A hand chain hoist holds its load with a screw brake. The hub squeezes lining, ratchet and lining against this disc, which sits fast on the drive shaft. Measure forward from the shaft's shoulder.

- Shaft: shoulder 18 mm across; neck 11.2 mm with a 1.5 mm radius at the shoulder; from 7 mm on, a right-hand thread Tr 16 x 8 P4, two starts.
- Linings: 3 mm thick, bore 24.5, outside 72 mm. The ratchet, bore 24.3 mm, lies between them from 9 to 13.8 mm. All three need centring.
- Hub: its face is at 16.8 mm, with a recess 24.6 mm across that ends at 29 mm. It must be able to follow until both linings are worn away.
- Behind the shoulder the liftwheel turns 0.4 mm away. Pawl pins come within 49 mm of the axis.

Torque is at most 30 N m and the clamping force 2.65 kN. Friction always turns the disc clockwise on the shaft, seen from the hub. The brake runs dry. Yearly number: 4,000.

The disc screws onto the brake thread itself and seats on the shaft's shoulder. Friction always turns it clockwise, which tightens a right-hand thread, so it needs no key. The thread engages over 16 mm, and a 1.5 mm chamfer at the bore's mouth clears the radius of the shaft's neck.

The flange is 72 mm across, to back the whole lining, and 6 mm thick, which puts the ratchet at 9 mm. Taken as a plate held at the nose, it bends to about 82 MPa: 2,650 N x 14 mm over a 75 mm circumference gives 495 N mm per mm, times 6 / 6².

A 23.9 mm nose centres linings and ratchet and reaches into the hub. It ends at 23 mm, 6 mm short of the recess floor, which is the thickness of both linings together. The wall over the thread is still 3.7 mm.

C45 is strong enough unhardened. An upset forging saves turning a 72 mm bar down to the nose. Friction face, nose and thread are cut in one chucking. The disc is then turned round, set against the finished friction face, and its back is faced parallel to it: the back seats on the shaft's shoulder, and so decides whether the friction face runs true.

CAD program (build123d, mm):

```python
"""Pressure disc."""

import math
from build123d import *

NEEDLE_W = 12
NEEDLE_Z = 23
THREAD_LEAD = 8
THREAD_PITCH = 4
THREAD_TIP = 1.4
THREAD_ANGLE = 30
NUT_BORE = 12
NUT_ROOT = 16.5
RELIEF_L = 7
RELIEF_R = 1.5
BRAKE_D = 72
FLANGE_T = 6
DISC_L, NOSE_D = 23, 24  # the pressure disc's nose centres ratchet and linings, and reaches into the hub
DISC_Z = NEEDLE_Z + NEEDLE_W + 1
THREAD_Z = DISC_Z + RELIEF_L / 2  # where the shaft's thread grooves begin


def turned(*section):
    """A round body from the corners of its section: (diameter, z), with a chamfer or, negative, a radius as a third size."""
    with BuildPart() as body:
        with BuildSketch(Plane.XZ) as half:
            Polygon(*[(d / 2, z) for d, z, *_ in section], align=None)
            for d, z, size in (corner for corner in section if len(corner) == 3):
                (chamfer if size > 0 else fillet)(half.vertices().sort_by_distance((d / 2, z))[0], abs(size))
        revolve(axis=Axis.Z)
    return body.part


def thread_grooves(root, crest, first):
    """The turns of both grooves of the brake thread, from z = first."""
    mouth = crest + math.copysign(0.4, crest - root)
    tip, wide = THREAD_TIP / 2, THREAD_TIP / 2 + abs(mouth - root) / 2 * math.tan(math.radians(THREAD_ANGLE / 2))
    with BuildPart() as turn:
        with BuildSketch(Plane.XZ):
            Polygon((root / 2, -tip), (mouth / 2, -wide), (mouth / 2, wide), (root / 2, tip), align=None)
        sweep(path=Edge.make_helix(THREAD_LEAD, THREAD_LEAD, root / 2), is_frenet=True)
    return [Pos(0, 0, first + count * THREAD_LEAD) * Rot(0, 0, start) * turn.part for start in (0, 180) for count in range(8)]


def pressure_disc_blank():
    return turned((NUT_BORE, 0, RELIEF_R), (BRAKE_D, 0, 1), (BRAKE_D, FLANGE_T), (NOSE_D - 0.1, FLANGE_T), (NOSE_D - 0.1, DISC_L, 0.5), (NUT_BORE, DISC_L))


blank = pressure_disc_blank()
z = DISC_Z

with BuildPart() as nut:
    add(blank)
    for groove in thread_grooves(NUT_ROOT, NUT_BORE, THREAD_Z + THREAD_PITCH / 2 - THREAD_LEAD - z):
        add(groove, mode=Mode.SUBTRACT)

result = nut.part
```
